Wheel drives and power units in a patrol robot need a cover from below that one technician can take off downward. Datum: centreline, middle of the front cross tube, frame underside; y runs to the rear, z up.

- M5 threads in the frame's underside: 184 mm left and right, at y = 0 and 325.
- Body sides: 230 mm left and right. The nose's lower edge is at y = −85.
- The nose ahead of the front cross tube is vented. A bulkhead above the tube parts it from the drives and power units.
- A post 30 mm square hangs from the middle of the front cross tube. Below the cover it carries a roller fork, which is fitted after the cover, and unbolted before the cover comes off.
- Behind the posts (rear face y = 340) the floor steps up. The next floor starts at y = 343, with its underside at z = 103. The step must be closed.
- Two brake levers pass through: 81 to 86 mm off centre, 10 mm wide, pivoted at y = 253, z = 46. They swing from vertical to 30 degrees rearward.
- Spray and grit; nothing rests on it.
- 120 a year.

Nothing loads this cover, so weight and corrosion decide: 2 mm aluminium 5052, laser-cut and folded once. The flat part lies against the frame. The flange behind it rises to z = 103 and closes the step up to the next floor.

It is 458 mm wide, 1 mm clear of each side, and starts at y = −78, 7 mm behind the nose's edge, so it drops straight down. A notch 48 mm wide runs from the front edge back to y = 20, which clears the post with 9 mm a side.

At floor level a lever sweeps from y = 248 to about 287. Slots of 56 × 10 mm, centred on y = 269 and 83.5 mm off centre, clear that swing and leave 2.5 mm beside the 5 mm lever. Four 5.5 mm holes take the screws.

Bare, the sheet would let spray and grit up to the drives through both lever slots and the last 5 mm of the notch, behind the cross tube. So 1.5 mm EPDM is bonded to its upper face: a piece of 76 × 30 mm over each slot, slit 54 mm along its middle for the lever, and a strip of 68 × 15 mm from the tube's rear face over the notch's end. Each slit starts 6 mm ahead of the upright lever, so that the lever parts the lips without tearing them; a little spray can still pass where they part. The program draws the sheet without its rubber. Ahead of the tube the notch opens only into the vented nose.

The part in CadQuery (millimetres):

```python
"""Floor pan. Here y = 0 lies 120 mm behind the middle of the front cross tube, and z = 0 is the ground, 170 mm below the frame's underside."""

import cadquery as cq

SIDES = (1, -1)
CLEAR = {3: 3.4, 4: 4.5, 5: 5.5, 6: 6.6, 8: 9, 10: 11, 12: 13}

AXLE_Y = -22
FORK_T = 6
MOTOR_AXIS_Z = -111
LEVER_X = 155
TUBE = 30
FRAME_X = 230
FRAME_FRONT = -135
FRAME_MID = 220
FRAME_LOW = 170
FRAME_STEP = 275
CROSS_HOLE = 184
POST_Y = (FRAME_FRONT + TUBE / 2, FRAME_MID - TUBE / 2)
LEVER_AT = (FRAME_X + MOTOR_AXIS_Z - 30, AXLE_Y + LEVER_X)
SHEET = 2
CHIN_Y = -205

FLOOR_HOLES = [(s * CROSS_HOLE, y) for s in SIDES for y in POST_Y]


def make_floor_pan():
    """Bonded EPDM closes the lever slots and the notch's end; it isn't drawn"""
    level, front, back, notch = FRAME_LOW - SHEET, CHIN_Y + 7, FRAME_MID + 2 * SHEET, TUBE / 2 + FORK_T + 3
    top = FRAME_STEP - SHEET
    bend = 2 * SHEET  # outer radius

    pan = (
        cq.Workplane("YZ")
        .moveTo(front, level)
        .lineTo(back - bend, level)
        .tangentArcPoint((back, level + bend), relative=False)
        .lineTo(back, top)
        .lineTo(back - SHEET, top)
        .lineTo(back - SHEET, level + bend)
        .tangentArcPoint((back - bend, FRAME_LOW), relative=False)
        .lineTo(front, FRAME_LOW)
        .close()
        .extrude(FRAME_X - 1, both=True)
    )

    notch_length = FRAME_FRONT + TUBE + 5 - (front - 10)
    notch_cutter = (
        cq.Workplane("XY", origin=(0, front - 10, level))
        .box(2 * notch, notch_length, SHEET, centered=(True, False, False))
        .edges("|Z")
        .fillet(3)
    )
    lever_slots = (
        cq.Workplane("XY", origin=(0, 0, level))
        .pushPoints([(s * (LEVER_AT[0] - 5.5), LEVER_AT[1] + 16) for s in SIDES])
        .slot2D(56, 10, 90)
        .extrude(SHEET)
    )
    floor_holes = (
        cq.Workplane("XY", origin=(0, 0, level))
        .pushPoints(FLOOR_HOLES)
        .circle(CLEAR[5] / 2)
        .extrude(SHEET)
    )
    return pan.cut(notch_cutter).cut(lever_slots).cut(floor_holes)


result = make_floor_pan()
```
